One of seven identical bases in a row, each carrying a plug-in air valve, indoors at 5-50 °C. In mm: x from mid-width, y from the front, z from the machine plate.

- Pitch 25. A gasket over y 24-163.5 closes to 1.2. M5 rods pass at y/z 43/19 and 113/36.
- End windows, y/z: supply 71-79/27.5-46; exhausts 38.5-56.5/38.5-46, 93-104.5/30.5-46; pilot exhaust 93-104.5/5.3-11.7; wiring 126-148/43.2-49.8.
- Valve at z 57: 13x6.5 ports at y 55, 64, 75, 86, 95 (exhaust, A, supply, B, exhaust); pilot exhaust at 160; M3 screws at x/y -9.5/51, 9.5/75, -9.5/99; 3 mm dowels at 9/44, 9/106; plug at 0/152.15.
- Tube cartridges, A at z 41, B at 14: 20 across, then 18 from 19.5 to 24 deep, where they seal. One clip, 1 thick, drops in at y 17.5 and locks both.
- A 37.6x23.8x1.6 board slides in at y 119.6, z 42.4. It plugs into the next boards through the joints, at y 126.8-147.2, z 44-49.1.
- 7 bar, 9 at proof.
- 70,000 a year.

Most of this part is passages that run along the row, so I draw them all along the pull of a die and cast the base in A380. At 70,000 a year the tool pays. The walls between passages are 3 mm at their open side.

Supply, exhausts and wiring run straight through. Channels A and B stop 3.4 mm short of the left joint face, so each station's outlets stay its own.

Under the valve's screws the passages end at z 46. The M3 holes are about 9 mm deep with their drill points, so they stay blind.

The outlets sit one above the other, because a 20 mm seat leaves only 2.5 mm of wall on each side at this pitch. The clip's slots cut into both seats. The cartridge's seal works in the 18 mm bore behind them, where no slot edge can nick it.

Each joint face is stepped back 0.6 mm between strips at front and rear. The strips meet and set the gasket's gap.

The part in CadQuery (millimetres):

```python
"""Base."""

from math import radians, tan
import cadquery as cq

STOCK = 0.5
THREAD_PITCH = {2.5: 0.45, 3: 0.5, 4: 0.7, 5: 0.8, 6: 1, 12: 1}
PITCH = 25
DEPTH = 166
DECK = 57
GASKET_Y = (24, 163.5)
JOINT_GAP = 1.2
BASE_FLOOR = 4
OUTLET_Z, SEAT_D, SEAT_L = (41, 14), 20, 24
SEAT_STEP, SEAL_SEAT = 19.5, 18                 # a narrower seat behind the clip's slots, which the seal passes untouched
CLIP_Y, CLIP_SLOT, CLIP_GAP, CLIP_SEAT = 17.5, 1.5, 16, 52
CHANNEL_A = [(27, 27), (68, 27), (68, 46), (60, 46), (60, 34), (35, 34), (35, 53), (27, 53)]
CHANNEL_B = [(27, 4), (90, 4), (90, 46), (82, 46), (82, 11), (37, 11), (37, 24), (27, 24)]
GALLERY_P = [(49, 14), (79, 14), (79, 46), (71, 46), (71, 24), (49, 24)]
GALLERY_EA, GALLERY_EB = [(38, 37), (57, 46)], [(93, 30), (105, 46)]
GALLERY_PE = [(93, 4), (160.5, 4), (160.5, 35.5), (121, 35.5), (121, 27), (93, 27)]             # the pilots' exhaust
WIRING = [(121, 38.5), (156, 53)]
GALLERIES = [GALLERY_P, GALLERY_EA, GALLERY_EB, GALLERY_PE, WIRING]
PE_Y, PE_D, PE_FLOOR = 160, 2.5, 33             # where the pilots' exhaust passes the deck
BASE_POCKETS = [[(38, 49), (46.5, 54)], [(108, 43), (116.5, 43), (116.5, 54), (103, 54), (103, 49), (108, 49)]]
BASE_DIMPLES = [([(2.5, low), (22.5, high)], 5.5) for low, high in ((2.5, 5.3), (24, 31), (50, 54.5))] + [([(159.8, 38.5), (163.2, 54.5)], 9.5)]
TIE_RODS = [(43, 19), (113, 36)]
BOARD_T = 1.6
BOARD_Z = 42.4
BOARD_Y = (119.6, 157.2)
PLUG_Y = 152.15
VALVE_Y = 75
MOUNT_SCREWS = [(-9.5, -24), (9.5, 0), (-9.5, 24)]
MOUNT_THREAD = 7.3
DOWELS = [(9, -31), (9, 31)]
DOWEL_D = 3
DOWEL_IN = 5
PORT_PITCH = 11
EXHAUST_Y = 20
PORT_W = 13
PORT_L = 6.5
PORT_Y = [-EXHAUST_Y, -PORT_PITCH, 0, PORT_PITCH, EXHAUST_Y]    # EA, A, P, B, EB from the front
RAMP_ANGLE = 30


def corners(points):
    """Corners (u, v) of an outline."""
    if len(points) == 2:
        (a, b), (c, d) = points
        points = [(a, b), (c, b), (c, d), (a, d)]
    return points


def centred(u, v, w, h):
    return [(u - w / 2, v - h / 2), (u + w / 2, v + h / 2)]


def side(x):
    """A workplane across the base, at x."""
    return cq.Workplane("YZ", origin=(x, 0, 0))


def prism(plane, points, depth, angle, r=0):
    """An outline drawn out along the plane's normal, narrowing by the draft angle."""
    points = corners(points)
    outline = cq.Sketch().polygon([*points, points[0]])
    if r:
        outline = outline.vertices().fillet(r).reset()
    return plane.placeSketch(outline).extrude(depth, taper=angle)


def block(x, y, z):
    size = (abs(x[1] - x[0]), abs(y[1] - y[0]), abs(z[1] - z[0]))
    return cq.Workplane(origin=(min(x), min(y), min(z))).box(*size, centered=False)


def turned(plane, at, profile):
    """A profile of (diameter, height) revolved about the plane's y axis."""
    points = [(d / 2, h) for d, h in profile]
    return cq.Workplane(plane, origin=at).polyline(points).close().revolve(360, (0, 0, 0), (0, 1, 0))


def pin(at, way, d, length, angle):
    """A round core, narrowing by the draft angle."""
    return cq.Solid.makeCone(d / 2, d / 2 - length * tan(radians(angle)), length, cq.Vector(*at), cq.Vector(*way))


def tapped(at, d, depth):
    """A blind thread, and its core hole two pitches deeper."""
    core, end = d - THREAD_PITCH[d], depth + 2 * THREAD_PITCH[d]
    return turned("XZ", at, [(0, 0), (d, 0), (d, -depth), (core, -depth), (core, -end), (0, -end - 0.3 * core)])


PLUG_WINDOW = centred(0, PLUG_Y, 13, 7)


def base_casting():
    wide = PITCH + 2 * STOCK
    right, left = side(wide / 2), side(-wide / 2)
    body = prism(right, [(-5, 0), (DEPTH, DECK + 5)], -wide, 1)
    body = body.intersect(block((-wide, wide), (0, DEPTH), (0, DECK + STOCK)))
    for channel in (CHANNEL_A, CHANNEL_B):
        body = body.cut(prism(right, channel, BASE_FLOOR + STOCK - wide, 2, 2))
    for gallery in GALLERIES:
        body = body.cut(prism(right, gallery, -wide, 2, 2))
    for pocket in BASE_POCKETS:
        body = body.cut(prism(left, pocket, wide - 6.5, 2, 1.5))
    board = [(BOARD_Y[0] - 0.4, BOARD_Z - 0.3), (BOARD_Y[1] + 0.4, BOARD_Z + BOARD_T + 0.3)]
    body = body.cut(prism(right, board, -wide, 0.5))
    for y, z in TIE_RODS:
        body = body.cut(cq.Workplane(obj=pin((wide / 2, y, z), (-1, 0, 0), 7, wide, 1.5)))
    for dimple, depth in BASE_DIMPLES:
        body = body.cut(prism(right, dimple, -depth, 4, 1)).cut(prism(left, dimple, depth, 4, 1))

    # outlet cores
    for z in OUTLET_Z:
        for y, d, length, angle in (
            (0, SEAT_D - 0.6, SEAT_STEP - STOCK, 1),
            (SEAT_STEP - STOCK, SEAL_SEAT - 0.6, SEAT_L - SEAT_STEP, 1),
            (SEAT_L - STOCK, 10, 6, 3),
        ):
            body = body.cut(cq.Workplane(obj=pin((0, y, z), (0, 1, 0), d, length, angle)))

    # deck cores
    top = cq.Workplane("XY", origin=(0, 0, DECK + STOCK))
    for y in PORT_Y:
        body = body.cut(prism(top, centred(0, VALVE_Y + y, PORT_W, PORT_L), -14, 2, 2))
    return body.cut(prism(top, PLUG_WINDOW, -7, 3, 1.5))


half = PITCH / 2
base = base_casting().intersect(block((-half, half), (0, DEPTH), (0, DECK)))

clip_slot = (CLIP_Y - CLIP_SLOT / 2, CLIP_Y + CLIP_SLOT / 2)
for s in (-1, 1):
    base = base.cut(block((s * (half - JOINT_GAP / 2), s * half), GASKET_Y, (0, DECK)))
    base = base.cut(block((s * (CLIP_GAP / 2 - 0.5), s * half), clip_slot, (0, DECK)))
base = base.cut(block((-half, half), clip_slot, (CLIP_SEAT, DECK)))

seat = [(0, 0), (SEAT_D + 1, 0), (SEAT_D, 0.5), (SEAT_D, SEAT_STEP), (SEAL_SEAT + 1, SEAT_STEP),
        (SEAL_SEAT, SEAT_STEP + 0.5 / tan(radians(RAMP_ANGLE))), (SEAL_SEAT, SEAT_L), (0, SEAT_L)]
for z in OUTLET_Z:
    base = base.cut(turned("XY", (0, 0, z), seat))

for x, y in MOUNT_SCREWS:
    base = base.cut(tapped((x, VALVE_Y + y, DECK), 3, MOUNT_THREAD))
base = base.cut(
    cq.Workplane("XY", origin=(0, VALVE_Y, DECK))
    .pushPoints(DOWELS)
    .circle((DOWEL_D - 0.02) / 2)
    .extrude(-(DOWEL_IN + 0.6))
)
base = base.cut(turned("XZ", (0, PE_Y, 0), [(0, DECK), (PE_D, DECK), (PE_D, PE_FLOOR), (0, PE_FLOOR - 0.3 * PE_D)]))

result = base
```
